Where sealed carrier tape, 0.36 mm thick, leaves its track for the take-up reel, its front edge must be held down in the groove and then guided upward without a bend tighter than 30 mm radius. The rail offers a rebate 1 mm deep, from 3 to 13.5 mm in front of the pockets' line, with its floor 0.5 mm above the tape's bed and M3 threads 10.5 mm from the line, 19, 61 and 103 mm from the track's end; the tape's edge lies 4.75 mm and its pockets end 2.5 mm from the line, and a sealing blade begins 134 mm from the end. The tape climbs at 6° to an empty hub and at 27° to a full reel, pressing up with about 0.8 N on this side (half of 0.58 N m / 0.0375 m x 2 sin 3°); 40 pieces a year.

A strip of 1 mm stainless 304 fills the rebate flush. It is laser-cut, rolled at one end and polished, since the sealed tape rubs on it. Its inner edge, 3 mm from the pockets' line, covers 1.75 mm of the tape and clears the pockets by 0.5 mm.

The last 15 mm is rolled up through 30° with a 31 mm radius on the tape's side. A full reel draws the tape off at 27°, so the tape leaves the curve on a tangent and never meets the end's edge.

The other end, 122 mm from the track's end, stops short of the blade. Its underside is ground at 20° down to a 0.3 mm edge, which opens the 0.5 mm gap to 1.2 mm for the arriving tape.

Three closed 3.2 mm holes take the screws. At the last one the tape's push gives 0.8 x 19.5 / (7.3 x 1²/6) = 13 MPa, little for this steel.

CAD program (CadQuery, mm):

```python
"""Exit lip.

x runs from the lip's middle toward the track's end, y forward from the pockets' line and z up from the rail's top.
TRACK_END, EXIT_LIP and EXIT_LIP_SCREWS are places along the machine, whose x runs the other way.
"""

import math
import cadquery as cq

TRACK_END = -260
CHANNEL = 3
LIP_EDGE = 13.5
LIP_T = 1
TAPE_BEND = 30
LIP_SCREW_Y = 10.5
LIP_HOLE = 3.2
LEAD_IN_H, LEAD_IN_ANGLE = 0.7, 20  # under the lip's upstream end
EXIT_LIP, EXIT_LIP_SCREWS = (TRACK_END, -138), (-241, -199, -157)
EXIT_HORN_L, EXIT_HORN_ANGLE = 15, 30  # the end is rolled up at R30 on top, R31 on the tape's side; the tape leaves it at 27 degrees for a full reel
EXIT_HORN_AT = (EXIT_LIP[1] - EXIT_LIP[0]) / 2 - EXIT_HORN_L  # from the lip's middle


def exit_horn(radius, angle):
    """A point (x, z) on the rolled up end of the lip, where the tape leaves."""
    a = math.radians(angle)
    return EXIT_HORN_AT + radius * math.sin(a), TAPE_BEND - radius * math.cos(a)


# A strip that keeps the tape down, about its middle; its screws' heads bear on it alone.
middle = sum(EXIT_LIP) / 2
start = EXIT_LIP[0] - middle
run = LEAD_IN_H / math.tan(math.radians(LEAD_IN_ANGLE))  # bevels the underside at the end where the tape comes in
outer = TAPE_BEND + LIP_T

strip = (
    cq.Workplane("XZ", origin=(0, CHANNEL, 0))
    .moveTo(start, LEAD_IN_H - LIP_T)
    .lineTo(start, 0)
    .lineTo(EXIT_HORN_AT, 0)
    .threePointArc(exit_horn(TAPE_BEND, EXIT_HORN_ANGLE / 2), exit_horn(TAPE_BEND, EXIT_HORN_ANGLE))
    .lineTo(*exit_horn(outer, EXIT_HORN_ANGLE))
    .threePointArc(exit_horn(outer, EXIT_HORN_ANGLE / 2), (EXIT_HORN_AT, -LIP_T))
    .lineTo(start + run, -LIP_T)
    .close()
    .extrude(-(LIP_EDGE - CHANNEL))
)

screw_holes = (
    cq.Workplane("XY")
    .pushPoints([(x - middle, LIP_SCREW_Y) for x in EXIT_LIP_SCREWS])
    .circle(LIP_HOLE / 2)
    .extrude(-LIP_T)
)

result = strip.cut(screw_holes)
```
